The stem is the core of the moving part of a solenoid gas valve: it carries the rubber seal, two flat guide springs and the magnetic plunger.

Heights are from the seal's face, along the valve axis. The seal is moulded on, 5 mm across at its face and 1 mm thick. The springs have 5 mm bores, are 0.1 mm thick and are solid out to 7.3 mm diameter. The first lies at 2.6 mm. A sleeve of 7 mm outside, 5 mm bore and 12 mm length separates it from the second. The plunger's foot follows at 14.8 mm and must clamp the whole pile. Its bore is 4.5 mm, opened to 5.2 mm for the first 1 mm. A return spring, 4.2 mm outside, stands in that bore from 20.8 mm up.

The stem moves 0.6 mm. The coil pulls it up with about 7 N and the return spring shuts it with 4.8 N, in dry gas at -10 to 60 °C. Plan for 4,000 a year.

One turned 316L piece, 20.8 mm long, carries them all, so seal, guide springs and plunger share an axis.

The head is 7 mm across, the same as the sleeve. It clamps the lower spring's hub but stays inside the 7.3 mm where the arms begin. Above it the shank is 4.97 mm, a close sliding fit in the 5 mm bores.

The top is 4.53 mm and presses into the plunger's 4.5 mm bore over 4.4 mm of length. The shank's step ends at 15.3 mm, halfway up the plunger's 1 mm recess. The plunger therefore lands on the spring pile and clamps it, and cannot stop on the step first. The end tapers to 4.2 mm, which starts the press fit and leaves a flat for the return spring.

The seal's pocket is 5 mm at the mouth and 5.6 mm at the root. Rubber moulded into that undercut is locked in and cannot be pulled out by the seat. The wall round it is still 0.7 mm.

CAD program (FreeCAD, mm):

```python
"""Valve stem."""

import FreeCAD as App
import Part
from FreeCAD import Vector

SPACER_L = 4
WAVE_H = 1
TIGHT = 0.03
PLAY = 0.03
CHAMBER_H = 4
SEAT_H = 2.5
SEAL_D, SEAL_ROOT, SEAL_T, SEAL_SET = 5, 5.6, 1, 0.1  # 75 Shore A; the spring sinks the lip in by SEAL_SET
STEM_Z, HEAD_D, STEM_D = SEAT_H - CHAMBER_H - SEAL_SET, 7, 5
LEAF_T = 0.1
LEAF_SPAN = 12
LEAF_Z = WAVE_H + SPACER_L - CHAMBER_H
PLUNGER_Z = LEAF_Z + LEAF_SPAN + 2 * LEAF_T
RECESS_L = 1
SPRING_BORE = 4.5
SPRING_Z = PLUNGER_Z + 6


def half_section(*corners):
    """Half section of a round piece, from (diameter, z) corners."""
    points = [Vector(d / 2, 0, z) for d, z in corners]
    return Part.Face(Part.makePolygon(points + points[:1]))


def make_plunger_seal():
    """Vulcanised into the undercut pocket of the stem."""
    section = half_section((0, 0), (SEAL_D, 0), (SEAL_D, SEAL_T / 2), (SEAL_ROOT, SEAL_T / 2), (SEAL_ROOT, SEAL_T), (0, SEAL_T))
    return Part.makeSolid(section.revolve(Vector(0, 0, 0), Vector(0, 0, 1), 360))


STEM_L, STEM_STEP, HEAD_L = SPRING_Z - STEM_Z, PLUNGER_Z + RECESS_L / 2 - STEM_Z, LEAF_Z - STEM_Z
STEM_OUTLINE = [(SPRING_BORE - 0.3, STEM_L), (SPRING_BORE + TIGHT, STEM_L - 0.6), (SPRING_BORE + TIGHT, STEM_STEP + 0.3), (STEM_D - PLAY, STEM_STEP),
                (STEM_D - PLAY, HEAD_L), (HEAD_D, HEAD_L), (HEAD_D, 0)]

section = half_section((0, STEM_L), *STEM_OUTLINE, (0, 0))
stem = Part.makeSolid(section.revolve(Vector(0, 0, 0), Vector(0, 0, 1), 360))
stem = stem.cut(make_plunger_seal())

result = stem
Part.show(result)
```
